A 500 kg robot is craned by four eye bolts in its upper frame. Two parallel cross-members, one at the front and one at the rear, take them. Positions count from a member's middle, left negative.

- It spans two 40 mm square steel posts, centred at -325 and +325 mm, and is joined permanently to their tops.
- M12 eye bolts at -185 and +265 mm, with threads 20.5 mm long, pass a 2 mm cover sheet lying on the member.
- If two diagonal slings take everything, one eye lifts 2.45 kN. The slings lean outward, which also pulls it across the member with 0.9 kN.
- On the rear member only, a cable post's foot is held by two M8 screws at -300 and -228 mm.
- A steel hanger, 200 x 8 mm, is welded underneath, centred at -15 mm.
- 200 a year, at low cost.

Lifting sets the section. With 2,450 N at -185, the bending moment is 2,450 x 140 x 510 / 650 = 269 N·m. A flat bar 40 x 20, less the M12 hole, has 28 x 20² / 6 = 1,867 mm³, so it sees 144 MPa, and the pull across adds about 19. At this thickness S235 yields at 225. A 16 bar yields at 235 but would reach 225 from the lift alone, too close.

The 20 thickness also takes the whole eye-bolt thread: 18.5 engages below the cover sheet, with no nut to reach. A hollow section would need welded-in bosses.

S235 bar is sawn to 690, which covers both posts to their outer faces, then drilled and tapped. It welds directly to posts and hanger. But the M8 hole at -300 opens underneath only 1 mm from the left post's inner face, where a fillet would run into its thread. On both members the weld therefore leaves out the middle 16 mm of that face, which keeps it 4 mm clear of the hole on either side; the rest of the seam easily holds the 1.9 kN that this post takes. The program notes this gap beside the holes. Front and rear members are the same piece; the front one simply leaves its two M8 holes empty.

The model, in CadQuery:

```python
"""Frame beam."""

import cadquery as cq

EYE_X = (-185, 265)
FRAME_X = 325
FRAME_TUBE = 40
BEAM_H = 20
BRACKET_FOOT_AT = (-264, 255)
BRACKET_FOOT_PITCH = 72

BRACKET_SCREWS = [BRACKET_FOOT_AT[0] + i * BRACKET_FOOT_PITCH / 2 for i in (-1, 1)]


def make_frame_beam():
    return (
        cq.Workplane("XY")
        .box(2 * FRAME_X + FRAME_TUBE, FRAME_TUBE, BEAM_H, centered=(True, True, False))
        .faces(">Z")
        .workplane(origin=(0, 0, 0))
        .pushPoints([(x, 0) for x in EYE_X])
        .hole(12)
        .pushPoints([(x, 0) for x in BRACKET_SCREWS])  # the left post's weld leaves out the middle 16 of its inner face, beside the first of these
        .hole(8)
    )


result = make_frame_beam()
```
